The electronics in a spraying drone's nose need a lid that keeps out a hose-down (IP65) and comes off for service.

Datum: craft's middle, top of the frame beams; nose toward −y.
- Fixing: 25 mm M4 standoffs at x ±88 and ±159, y −193. Sealing washers, 8 mm across, go under the screws' heads.
- Frame: beams and cross member reach out to x ±174, from y −178 to −280, under a 4 mm sponge gasket. More sponge covers the beams' ends. Arm seats stand outside x ±174 there, 3 mm higher than the beams.
- Tray: closes the bay below, ahead of the beams. At z −32 its rim is 343.4 mm wide and ends at y −400.7. Above that it steps in by 1.2 mm, and a 2 mm sponge strip runs round the step up to z −26. Two M3 inserts in its front, x ±18, z −38.
- Inside: units and leads reach z 30, out to x ±136.
- Tank: its front, at y −172, must lift out past the lid.
- An 88 × 68 mm panel goes on the front.

Strong sun, chemicals, gloved hands. 400 a year.

Sun on a large visible shell points to ASA, and the doubly curved roof to injection moulding. ASA stands diluted spray, but the solvents in some undiluted concentrates craze it, so a splash from filling must be rinsed off at once. The wall is 2.5 mm, with 1° of draft on the sides. The draft also leans the rear wall away from the tank, which it clears by 7 mm at its foot.

The lower edge follows the frame. Over beams and cross member it stops 2.6 mm above the metal, so the 4 mm sponge is squeezed by 35 %. Ahead of the beams' ends a skirt reaches down outside the tray's rim, so water running off the shell falls past the seam. The strip on the rim, squeezed from 2 to 1.4 mm, keeps out a jet from below.

Four wells in the roof lead down to 2.5 mm floors that sit on the standoffs. The sealing washers close their screw holes. The standoffs set the height, so overtightening can't crush the sponge. The roof is arched, which sheds water and stiffens it, and carries a hump along its middle, about 69 mm above the sides. A recess about 6 mm deep and 64 mm long in each side takes gloved fingers. The roof runs on over it as a 2.5 mm lip; a recess open at the top, with a wall that leans inward, would be simpler to mould but would give no lip to lift by. The floor starts at z 6, 3 mm above the arm seats, which leaves about 22 mm of height for a finger; from z 12 it would be 16 mm.

Each recess needs a sliding core. The lip rises inward with the roof and would trap a level core, so the core pulls outward and 25° down. The recess's floor slopes the same way, which also drains it. This floor thickens inward from 2.5 to about 4 mm, but its sink mark would lie inside the recess. The recess's back wall is about 3 mm thick where it meets the roof, and can leave a faint sink line on it, which a fine grain in the mould would hide. At the recess's two upright back edges the wall thins to about 1.1 mm. Before the mould is made, these edges must be rounded by 4 mm, which brings the wall there back to 2.5 mm. The front screws' holes are drilled afterwards, as they lie across the mould's pull.

CAD program (CadQuery, mm):

```python
"""Nose canopy. Here z = 0 is the ground, 547 below the top of the frame beams; x and y are the brief's."""

from math import cos, hypot, radians, sin, tan
import cadquery as cq

Z = cq.Vector(0, 0, 1)
SIDES = (1, -1)
CLEAR = {3: 3.4, 4: 4.5}


def both(half):
    """A symmetric outline from its right half."""
    return half + [(-p[0], *p[1:]) for p in reversed(half)]


def oblong(w, h, r=0, x=0, y=0):
    return [(x + i * w / 2, y + j * h / 2, r) for i, j in ((1, -1), (1, 1), (-1, 1), (-1, -1))]


ARM_Z = 512
BEAM_H = 70
BEAM_X = 159
BEAM_END = 280
DECK_HI = ARM_Z + BEAM_H / 2
BOLT_Y = 200
CROSS_BOLT = 22
CROSS_SCREW = 15
WEB_Y = BOLT_Y - CROSS_BOLT
FLANGE_Y = -(WEB_Y + CROSS_SCREW)
WALL, DRAFT, COVER_HALF, COVER_BASE, COVER_FOOT, STANDOFF_L = 2.5, 1, 175, 480, 485, 25
COVER_PLAN = both([(COVER_HALF, -WEB_Y, 9), (COVER_HALF, -314, 24), (134, -404, 30)])[::-1]
COVER_END, COVER_LIP = 404, 503
COVER_ROOF = [(-170, 618, 577), (-280, 618, 577), (-312, 617, 566), (-410, 547, 544)]  # y, crown, edge
HUMP, HUMP_HALF, HUMP_SLOPE, HUMP_EDGE, HUMP_BLEND = [(-170, 646), (-308, 646), (-394, 594), (-410, 572)], 47, 0.42, 18, 14
COVER_SCREW_X = 88
GRIP_Y, GRIP_L, GRIP_H, GRIP_DEPTH, GRIP_Z, GRIP_FALL = -238, 64, 21.9, 6, 552.4, 25  # a finger recess in each side of the canopy, which falls outward with the roof over it
COVER_SCREWS = [(x, FLANGE_Y) for x in (-BEAM_X, -COVER_SCREW_X, COVER_SCREW_X, BEAM_X)]
PANEL_SCREW = (18, 6)
COVER_SEAT = DECK_HI + 2.6
SKIRT_EDGE = BEAM_END + 2.55
SKIRT_DRAFT = 0.55


def neighbours(points):
    return zip(points[-1:] + points[:-1], points, points[1:] + points[:1])


def rounding(a, b, c):
    """The start, middle and end of the arc at the corner b, or the corner itself if it has no radius."""
    p, r = cq.Vector(*b[:2]), b[2] if len(b) > 2 else 0
    if r == 0:
        return (p,)
    u, v = (cq.Vector(*a[:2]) - p).normalized(), (cq.Vector(*c[:2]) - p).normalized()
    half = u.getAngle(v) / 2
    return p + u * (r / tan(half)), p + (u + v).normalized() * (r / sin(half) - r), p + v * (r / tan(half))


def outline(points, plane="XY", origin=(0, 0, 0)):
    """A closed wire through the corners (x, y) or (x, y, radius)."""
    corners = [rounding(*three) for three in neighbours(points)]
    start = corners[-1][-1]
    path = cq.Workplane(plane, origin=origin).moveTo(start.x, start.y)
    for corner in corners:
        path = path.lineTo(corner[0].x, corner[0].y)
        if len(corner) == 3:
            path = path.threePointArc(corner[1], corner[2])
    return path.close()


def inset(points, by):
    """The corners of the same outline, convex and counterclockwise, drawn further in."""
    moved = []
    for a, b, c in neighbours(points):
        u, v = cq.Vector(b[0] - a[0], b[1] - a[1]).normalized(), cq.Vector(c[0] - b[0], c[1] - b[1]).normalized()
        p = cq.Vector(*b[:2]) + Z.cross(u + v) * (by / (1 + u.dot(v)))
        moved.append((p.x, p.y, b[2] - by))
    return moved


def drafted(corners, start, end, angle=DRAFT):
    """An extrusion that narrows from start to end."""
    narrow = inset(corners, (end - start) * tan(radians(angle)))
    return cq.Solid.makeLoft([outline(corners, origin=(0, 0, start)).val(), outline(narrow, origin=(0, 0, end)).val()], True)


def turned(profile, x, y):
    """Revolves (radius, height) corners about an upright axis."""
    return outline(profile, "XZ", (x, y, 0)).revolve(360, (0, 0, 0), (0, 1, 0))


def roof_line(stations, y, k):
    """A height along the roof, its creases rounded over 12."""
    def straight(y):
        a, b = next((pair for pair in zip(stations, stations[1:]) if abs(y) < abs(pair[1][0])), stations[-2:])
        return a[k] + (b[k] - a[k]) * (y - a[0]) / (b[0] - a[0])

    return sum(straight(y + step) for step in range(-6, 7)) / 13


def roof_rows(stations, wall):
    """Even rows of a roof, each lowered by a wall measured square to it."""
    first, last = stations[0][0], stations[-1][0]
    rows = []
    for y in (first + (last - first) * k / 32 for k in range(33)):
        slope = (roof_line(stations, y + 1, 1) - roof_line(stations, y - 1, 1)) / 2
        rows.append((y, *(roof_line(stations, y, k) - wall * hypot(1, slope) for k in range(1, len(stations[0])))))
    return rows


def roof_section(y, crown, edge, hump, wall):
    """The canopy's section: an arched roof, and a hump that is blended into it."""
    half, width = 190, HUMP_HALF - 0.65 * wall

    def arch(x):
        return x, crown - (crown - edge) * (x / COVER_HALF) ** 2

    foot = width
    for _ in range(8):
        foot = width + HUMP_SLOPE * (hump - arch(foot)[1])
    blend = rounding(arch(foot + 9), (*arch(foot), HUMP_BLEND + wall), (width, hump))
    rim = rounding(arch(foot), (width, hump, HUMP_EDGE - wall), (0, hump))
    side = [arch(half + (blend[0].x - half) * share) for share in (0, 0.25, 0.48, 0.67, 0.82, 0.92)]
    side += [(p.x, p.y) for p in (*blend, (blend[2] + rim[0]) * 0.5, *rim)]
    side += [(rim[2].x * share, hump) for share in (0.72, 0.43, 0.14)]
    return (
        cq.Workplane("XZ", origin=(0, y, 0))
        .spline(both(side), parameters=list(range(2 * len(side))))
        .lineTo(-half, 460)
        .lineTo(half, 460)
        .close()
        .val()
    )


def cover_body(wall):
    """The canopy filled down to its lowest edge; with a wall, the room inside it."""
    base = COVER_BASE - 5 * bool(wall)
    plan = inset(COVER_PLAN, wall + (base - COVER_BASE) * tan(radians(DRAFT)))
    rows = zip(roof_rows(COVER_ROOF, wall * 1.04), roof_rows(HUMP, wall))
    roof = cq.Solid.makeLoft([roof_section(y, crown, edge, hump, wall) for (y, crown, edge), (_, hump) in rows])
    # the eaves, where the upright walls meet the roof, are rounded
    return cq.Workplane(obj=roof).intersect(drafted(plan, base, 660)).faces(">Z").edges().fillet(5 - wall)


def skirt_edge(run):
    """The edge of a cover or tray that faces the beams' ends, so far along its draft."""
    return SKIRT_EDGE + run * tan(radians(SKIRT_DRAFT))


def grip(side):
    """A recess under the roof's lip, drafted for a core that slides outward and down."""
    sections = []
    for run in (0, GRIP_DEPTH + 1.5):
        mouth = oblong(GRIP_L, GRIP_H, 4, GRIP_Y, GRIP_Z + GRIP_H / 2 + run * tan(radians(GRIP_FALL)))
        sections.append(outline(inset(mouth, run * tan(radians(DRAFT))), "YZ", (side * (COVER_HALF - run), 0, 0)).val())
    return cq.Solid.makeLoft(sections, True)


def grip_wall(side):
    """What the room leaves solid round and over a recess."""
    around = inset(oblong(4 * GRIP_DEPTH, GRIP_L, 4, side * (COVER_HALF + GRIP_DEPTH - 1.5), GRIP_Y), -WALL)
    return drafted(around, GRIP_Z - 1, 600, -DRAFT)  # the floor's slope makes up its wall


foot = DECK_HI + STANDOFF_L
skin, room = cover_body(0), cover_body(WALL)
for side in SIDES:
    skin = skin.cut(grip(side))
    room = room.cut(grip_wall(side))
for x, y in COVER_SCREWS:  # screw wells
    skin = skin.cut(turned([(0, foot + WALL), (4.3, foot + WALL), (5.3, 630), (0, 630)], x, y))
    room = room.cut(turned([(0, foot), (6.3, foot, 1), (7.3, 630), (0, 630)], x, y))

lip = [
    (0, 470),
    (0, COVER_SEAT),
    (-SKIRT_EDGE, COVER_SEAT, 1),
    (-skirt_edge(COVER_SEAT - COVER_FOOT - 6), COVER_FOOT + 6),
    (-(BEAM_END + 5), COVER_FOOT),
    (-(BEAM_END + 17), COVER_FOOT),
    (-(COVER_END - 18), COVER_LIP),
    (-420, COVER_LIP),
    (-420, 470),
]
below_lip = outline(lip, "YZ").extrude(200, both=True)

screw_holes = (
    cq.Workplane("XY", origin=(0, 0, foot + WALL + 1))
    .pushPoints(COVER_SCREWS)
    .circle(CLEAR[4] / 2)
    .extrude(-(WALL + 2))
)

# On the end face of the canopy, at the middle of its lower edge: y up, z outward.
panel_frame = cq.Plane(
    origin=(0, -(COVER_END - (COVER_LIP - COVER_BASE) * tan(radians(DRAFT))), COVER_LIP),
    xDir=(1, 0, 0),
    normal=(0, -cos(radians(DRAFT)), sin(radians(DRAFT))),
)
panel_holes = (
    cq.Workplane(panel_frame)
    .workplane(offset=1)
    .pushPoints([(side * PANEL_SCREW[0], PANEL_SCREW[1]) for side in SIDES])
    .circle(CLEAR[3] / 2)
    .extrude(-(WALL + 2))
)

result = skin.cut(room).cut(below_lip).cut(screw_holes).cut(panel_holes)
```
